Each track unit of our crawler is a box with a cheek on either side. Design one cheek that serves both sides; 16 a year, for silt and salt water.

Measure from the drive axis, x toward the idler wheel. At 0: a 90 mm spigot, eight M12 on a 130 circle from 22.5°, four 12 mm dowels on 116 from 45°; on the outer side a cap with eight M8 on 150 from 0°. Crossbars: M10 at x 136 and 206, an 8 mm dowel at 171, all at y ±92. Zinc anode: M6 at x 135 and 205, y 0. The idler's 24 mm axle sits at 315 and adjusts ±5 along x, with its six M8 clamp screws at −20, 18 and 56 from it, y ±48. Tensioner block: M6 at x 373, y ±17.

The drive's brake puts 3,060 N m through the dowels. Track shoes pass 155 mm from both axes.

One plate for both sides halves the drawings, and every hole pattern fits on it. I take 12 mm 6061-T6, laser-cut and painted.

The dowels decide the thickness. Each carries 3,060 / (4 × 0.058) = 13.2 kN, which presses the plate with 13,200 / (12 × 12) = 92 MPa. That is well inside what 6061 bears, without counting on the screws' friction.

The outline is a slot shape with ends of 128 mm radius. It covers the cap's screw circle and the outermost tensioner screws, and stays at least 22 mm inside the shoes.

The axle and its six clamp screws get slots with 10 mm of travel, so the track can be tensioned without opening the box. The axle's slot is 24.4 mm wide and only lets it pass.

Laser edges are too rough for location. The hub's seat is bored and all dowel holes are reamed in one set-up, so that the bores of the two cheeks line up when the crossbars' dowels join them.

The model, in CadQuery:

```python
"""Side plate. Inner and outer plates are alike; dowels in the ties line their bores up."""

import cadquery as cq

CLEAR = {3: 3.4, 4: 4.5, 5: 5.5, 6: 6.6, 8: 9, 10: 11, 12: 13.5}
ANODE_HOLES = 70
DOWEL = 8
DOWEL_FIT = 0.02
HUB_PCD = 130
HUB_SPIGOT = 90
HUB_DOWEL = dict(d=12, pcd=116, count=4)  # without friction they carry the brake's 3,060 N m at 117 MPa
LINKS, LINK, SPROCKET_Z = 17, 90, 10
FLIPPER_L = (LINKS - SPROCKET_Z) * LINK / 2
PLATE = 12
SIDE_R = 128
CAP_PCD = 150
TIE_SCREWS = (136, 206)
TIE_Y = 92
TENSION_SCREWS, TAKE_UP = [(a, b) for a in (-20, 18, 56) for b in (-48, 48)], 10
JACK_X = 58
JACK_SCREWS = 17
AXLE_END = 24
TRACK_ANODE_X = 170
SIDES = (-1, 1)

TIE_DOWEL = sum(TIE_SCREWS) / 2

plate = (
    cq.Workplane("XY")
    .center(FLIPPER_L / 2, 0)
    .slot2D(FLIPPER_L + 2 * SIDE_R, 2 * SIDE_R)
    .extrude(PLATE)
    .faces(">Z")
    .workplane(origin=(0, 0, PLATE))
    .pushPoints([(FLIPPER_L, 0)])
    .slot2D(TAKE_UP + AXLE_END + 0.4, AXLE_END + 0.4)
    .cutThruAll()
    .pushPoints([(FLIPPER_L + x, y) for x, y in TENSION_SCREWS])
    .slot2D(TAKE_UP + CLEAR[8], CLEAR[8])
    .cutThruAll()
    .pushPoints([(0, 0)])
    .hole(HUB_SPIGOT)
    .polarArray(HUB_PCD / 2, 22.5, 360, 8)
    .hole(CLEAR[12])
    .polarArray(HUB_DOWEL["pcd"] / 2, 45, 360, HUB_DOWEL["count"])
    .hole(HUB_DOWEL["d"] + DOWEL_FIT)
    .pushPoints([(x, s * TIE_Y) for x in TIE_SCREWS for s in SIDES])
    .hole(CLEAR[10])
    .pushPoints([(TIE_DOWEL, s * TIE_Y) for s in SIDES])
    .hole(DOWEL + DOWEL_FIT)
    .polarArray(CAP_PCD / 2, 0, 360, 8)
    .hole(8)
    .pushPoints(
        [(TRACK_ANODE_X + s * ANODE_HOLES / 2, 0) for s in SIDES]
        + [(FLIPPER_L + JACK_X, s * JACK_SCREWS) for s in SIDES]
    )
    .hole(6)
)

result = plate
```
